Under a sliding vibration plate, a hardened shaft of 62.95 mm diameter runs in a fixed bearing. This part hangs the shaft's front end from the plate, grips it against sliding or turning, and passes oil into it. We use 40 a year.

From the shaft's axis:
- The plate's underside is 56.04 mm up. That height sets a 0.04 mm oil film, so it must be exact. Two M12 screws at x = ±57 come down through the plate and reach 22.7 mm in; at 65 N m each pulls about 27 kN.
- Oil at 207 bar leaves the plate at x = -19, sealed by a 14 x 2.5 face O-ring. A 9.95 mm tube with 7.5 x 1.5 O-rings takes it on, pointing at the shaft's axis.
- The part moves in a 160 mm wide opening, with 128 mm free below the axis. It may take 32 mm along the shaft.

The worst side load is 4.7 kN at the axis. Mineral oil wets everything, at 20 to 50 °C.

The grip comes from a slit clamp: a 2 mm slit runs from the bore down through a 50 mm wide lug, and an M10 screw 47 mm under the axis closes it. Ductile iron bears this flexing, where grey iron could crack. The thinnest wall beside the bore is 9.7 mm.

The part is milled from continuous-cast bar. The bore is honed to 62.96 mm, so the clamp has only 0.01 mm to take up, and the top is ground to 56.04 mm from it.

The body is 140 mm wide, to hold the two M12 threads and leave 10 mm a side in the opening. Oil pressure on the 19 mm seal recess lifts with 20.7 x 284 = 5.9 kN, against 54 kN from the screws. Their friction, at 0.12, holds about 5.8 kN of what remains, against 4.7 kN sideways.

The recess is 1.9 mm deep and squeezes the O-ring by 24%. The 10 mm tube hole leans 18.7° to meet the shaft squarely, with an 11.2 mm mouth to lead the tube's O-ring in.

The model, in CadQuery:

```python
"""Carriage. Clamps the shaft and brings it the oil."""

from math import atan, degrees, radians, tan
import cadquery as cq

FILM = 0.04  # ground into the carriages' height; 0.013 more at 50 C
PORT_X = 19
CARRIAGE_SCREW_X = 57
JOURNAL_D = 63
AXIS_DROP = 56
SHAFT_D = JOURNAL_D - 0.05
CARRIAGE_W, CARRIAGE_T, CARRIAGE_ARM, CARRIAGE_R, CARRIAGE_TAP = 140, 32, 38, 11, 26
CARRIAGE_BORE = SHAFT_D + 0.01  # honed to the shaft
LUG_W, LUG_FROM, LUG_TO, CLAMP_DROP, SLIT = 50, 34, 60, 47, 2
SEAL_D, SEAL_DEPTH = 19, 1.9  # O-ring 14 x 2.5
TUBE_D = 10
TUBE_L = 38
TUBE_MOUTH, TUBE_MOUTH_AT = 11.2, (30.5, 55)  # lead-ins for the oil tube's O-rings in shaft and carriage, from the shaft's axis
COARSE = {4: 0.7, 5: 0.8, 6: 1, 8: 1.25, 10: 1.5, 12: 1.75, 20: 2.5, 24: 3}
M = {d: (d, pitch) for d, pitch in COARSE.items()}
CLEAR = {4: 4.5, 5: 5.5, 6: 6.6, 8: 9, 10: 11, 12: 13.5}
DRILL_POINT = 118
CARRIAGE_TOP = AXIS_DROP + FILM
INLET = -degrees(atan(PORT_X / CARRIAGE_TOP))  # from the shaft's axis to the plate's feed hole


def mirrored(half):
    return half + [(-x, y) for x, y in reversed(half)]


def tap_drill(size, depth):
    """Diameter and depth of the drilled hole under a thread."""
    d, pitch = size
    return round(d - pitch + 0.01, 1), round(depth + 2.5 * pitch)


outline = mirrored([
    (LUG_W / 2, -LUG_TO),
    (LUG_W / 2, -LUG_FROM),
    (CARRIAGE_W / 2, AXIS_DROP - CARRIAGE_ARM),
    (CARRIAGE_W / 2, CARRIAGE_TOP),
])
carriage = (
    cq.Workplane("XZ")
    .polyline(outline)
    .close()
    .extrude(CARRIAGE_T / 2, both=True)
    .edges("|Y")
    .edges("not(>Z or <Z)")
    .fillet(CARRIAGE_R)
    .edges("|Y")
    .edges(">Z or <Z")
    .fillet(2)
    .faces("<Y")
    .workplane(origin=(0, 0, 0))
    .hole(CARRIAGE_BORE)
)

# screws from the plate
core, core_depth = tap_drill(M[12], CARRIAGE_TAP)
carriage = (
    carriage.faces(">Z")
    .workplane(origin=(0, 0, 0))
    .rarray(2 * CARRIAGE_SCREW_X, 1, 2, 1)
    .cboreHole(core, M[12][0], CARRIAGE_TAP, core_depth)
)

slit = cq.Workplane("XY", origin=(0, 0, -LUG_TO)).box(SLIT, CARRIAGE_T, LUG_TO, centered=(True, True, False))
carriage = carriage.cut(slit)

# seal and oil tube
carriage = (
    carriage.faces(">Z")
    .workplane(origin=(0, 0, 0))
    .pushPoints([(-PORT_X, 0)])
    .hole(SEAL_D, SEAL_DEPTH)
)
mouth = TUBE_MOUTH_AT[1]
lead_in = (TUBE_MOUTH - TUBE_D) / 2 / tan(radians(DRILL_POINT / 2))
tube = (
    cq.Workplane("XZ")
    .polyline([
        (0, mouth - TUBE_L),
        (TUBE_D / 2, mouth - TUBE_L),
        (TUBE_D / 2, mouth - lead_in),
        (TUBE_MOUTH / 2, mouth),
        (TUBE_MOUTH / 2, mouth + TUBE_MOUTH),
        (0, mouth + TUBE_MOUTH),
    ])
    .close()
    .revolve(360, (0, 0), (0, 1))
    .rotate((0, 0, 0), (0, 1, 0), INLET)
)
carriage = carriage.cut(tube)

# clamp screw: clear up to the slit, threaded beyond it
carriage = (
    carriage.copyWorkplane(cq.Workplane("YZ", origin=(LUG_W / 2, 0, 0)))
    .pushPoints([(0, -CLAMP_DROP)])
    .cboreHole(M[10][0], CLEAR[10], LUG_W / 2)
)

result = carriage
```
